Fog climbs a 50 mm PVC pipe in a robot's column, but the outlet on its head stands 23 mm further back. A part in the head must join the two; 300 a year.

Datum: the pipe's axis at the head's floor; z up, x back.
- Pipe: 50 mm outside, 45 inside. It hangs from this part and is lifted out with it.
- Outlet: axis at x 23. A 57.7 mm spigot comes down to z 42.8. Its O-ring, at z 50.8, stands at 58.6 mm and seals in a 58 mm bore. The outlet is pushed in by hand from above.
- M4 nuts in the floor at x −21, y ±30, screwed from above.
- Room: 34 mm ahead, 70 behind, 43 to each side.
- Fog should pass with little extra resistance, and condensate has to run back into the pipe.

I mill a block of PVC, 88 × 78 × 60 mm, because the pipe can then be cemented in. It is bored half from each end, so no cut has to follow a bend.

From below there is a 50.1 mm socket, 16 deep, for the pipe, then a 45 mm bore up to z 38. From above there is the 58 mm seat, 18 deep, which ends just under the spigot, then a 52 mm bore down to z 20. The two bores overlap by 18 mm in height. If they only met end to end, their common opening would be about 770 mm², half of the pipe's 1,590. The overlap lets fog pass sideways too, which widens the narrowest way to about 1,100, still over a quarter less than the pipe. Condensate runs off the upper bore's floor into the pipe.

A 20 degree lead-in, 3 mm deep, opens the mouth to 60.2 mm and gathers the O-ring. The M4 screws pass through the full height.

The model, in build123d:

```python
"""Offset block. Leads the mist from the riser across to the outlet.

The riser is the pipe; its axis stands at x = 87, y = 0 here, and z = 0 is the head's floor.
"""

import math
from build123d import *

CLEAR = {3: 3.4, 4: 4.5, 6: 6.6}
OUTLET_X = 110
PIPE_D = 50
PIPE_WALL = 2.5
RISER_X = 87
RISER_SEAT = 16
OFFSET_X0, OFFSET_X1, OFFSET_W, OFFSET_H, SPIGOT_D = 56, 144, 78, 60, 58
RISER_BORES = [(PIPE_D + 0.1, RISER_SEAT), (PIPE_D - 2 * PIPE_WALL, 38)]  # diameter, depth; the first is a cement socket for 50 mm pipe
OUTLET_BORES = [(SPIGOT_D, 18), (SPIGOT_D - 6, 40)]
RING_LEAD_ANGLE, RING_LEAD_L = 20, 3  # its mouth, 60.2, gathers the outlet's O-ring, which stands at 58.6
RING_LEAD_W = RING_LEAD_L * math.tan(math.radians(RING_LEAD_ANGLE))
OFFSET_HOLES = [(66, -30), (66, 30)]
UNDER = (Align.CENTER, Align.CENTER, Align.MAX)


def outline(points, radii=0):
    """A polygon whose corners are rounded by radii (one for all, or one each)."""
    corners = [Vector(p) for p in points]
    radii = radii if isinstance(radii, (list, tuple)) else [radii] * len(corners)
    runs = []
    for before, corner, after, r in zip(corners[-1:] + corners, corners, corners[1:] + corners[:1], radii):
        a, b = (before - corner).normalized(), (after - corner).normalized()
        half = math.radians(a.get_angle(b)) / 2
        back = r / math.tan(half)
        runs.append((corner + a * back, corner + (a + b).normalized() * (r / math.sin(half) - r), corner + b * back, r))
    edges = []
    for (start, middle, end, r), following in zip(runs, runs[1:] + runs[:1]):
        if r:
            edges.append(Edge.make_three_point_arc(start, middle, end))
        if (following[0] - end).length > 1e-6:
            edges.append(Edge.make_line(end, following[0]))
    face = Face(Wire(edges))
    return face if face.normal_at().Z > 0 else -face


def window(u0, u1, v0, v1, radii=0):
    return outline([(u0, v0), (u1, v0), (u1, v1), (u0, v1)], radii)


def level(z):
    return Plane.XY.offset(z)


def holes(plane, points, d, depth=5):
    with Locations(plane), Locations(*points):
        Hole(d / 2, depth)


with BuildPart() as block:
    extrude(window(OFFSET_X0, OFFSET_X1, -OFFSET_W / 2, OFFSET_W / 2, 6), OFFSET_H)
    for d, depth in RISER_BORES:
        holes(Plane.XY, [(RISER_X, 0)], d, depth)
    for d, depth in OUTLET_BORES:
        holes(level(OFFSET_H), [(OUTLET_X, 0)], d, depth)
    with Locations((OUTLET_X, 0, OFFSET_H)):
        Cone(SPIGOT_D / 2, SPIGOT_D / 2 + RING_LEAD_W, RING_LEAD_L, align=UNDER, mode=Mode.SUBTRACT)  # lead-in for the O-ring
    holes(Plane.XY, OFFSET_HOLES, CLEAR[4], OFFSET_H)

result = block.part
```
